A vertical guide shaft rises 60 mm with a lift. The piece at its lower end has two jobs: it ends the upward travel, and it trips a limit switch 2 mm before each end.

Measure from the shaft's end face with the lift down, upward positive. The shaft is 20 mm across, with an M6 thread 14 mm deep in its end. At full height the end face is level with the underside of a ball bushing. The piece must strike the rim of its 32 mm steel sleeve there, not the seal inside. That blow can reach 1.3 kN.

Two inductive switches point at the shaft's axis, at heights −16 and +48. Their faces are 22 mm from the axis, and they sense steel within 2 mm. One piece per vehicle, 100 a year, indoors.

The switching points set the profile. The upper switch must trip at 58 mm of lift, so the sensed rim starts at 48 − 58 = −10. The lower one must trip at 2 mm, so the rim ends at −16 − 2 = −18.

That gives a 42 mm head, 8 mm thick, below a neck 10 mm long. The head passes the switches at 1 mm. The neck is 32 mm across, 6 mm from their faces, so they ignore it. It is as wide as the bushing's sleeve and therefore lands on the rim.

I turn it from free-cutting steel, which the switches sense well, and zinc plate it. One countersunk M6 × 30 screw goes through all 18 mm and 12 mm into the shaft. It carries the stop's blow: 1.3 kN on 20 mm² is 65 MPa. Its head is sunk into the lower face, whose edge has a 0.5 mm chamfer.

The part in CadQuery (millimetres):

```python
"""Switch cam."""

import cadquery as cq

BUSH_D = 32
STOP_WASHER_D = BUSH_D  # the upper stop bears on the rim of a bushing's steel sleeve, outside its seal and cage
CAM_D = 42
CAM_NECK = 10
CAM_L = 18
CLEAR = {3: 3.4, 4: 4.5, 5: 5.5, 6: 6.6, 8: 9}
SINK = {3: 6.7, 5: 11.2, 6: 13.4, 8: 17.9}
LEAD_IN = 0.5


def make_switch_cam():
    """Ends one guide shaft: its neck is the upper stop, its head passes both limit switches. z points down from the shaft's end face."""
    return (
        cq.Workplane("XY")
        .circle(STOP_WASHER_D / 2)
        .extrude(CAM_NECK)
        .faces(">Z")
        .workplane()
        .circle(CAM_D / 2)
        .extrude(CAM_L - CAM_NECK)
        .faces(">Z")
        .edges()
        .chamfer(LEAD_IN)
        .faces(">Z")
        .workplane()
        .cskHole(CLEAR[6], SINK[6], 90)
    )


result = make_switch_cam()
```
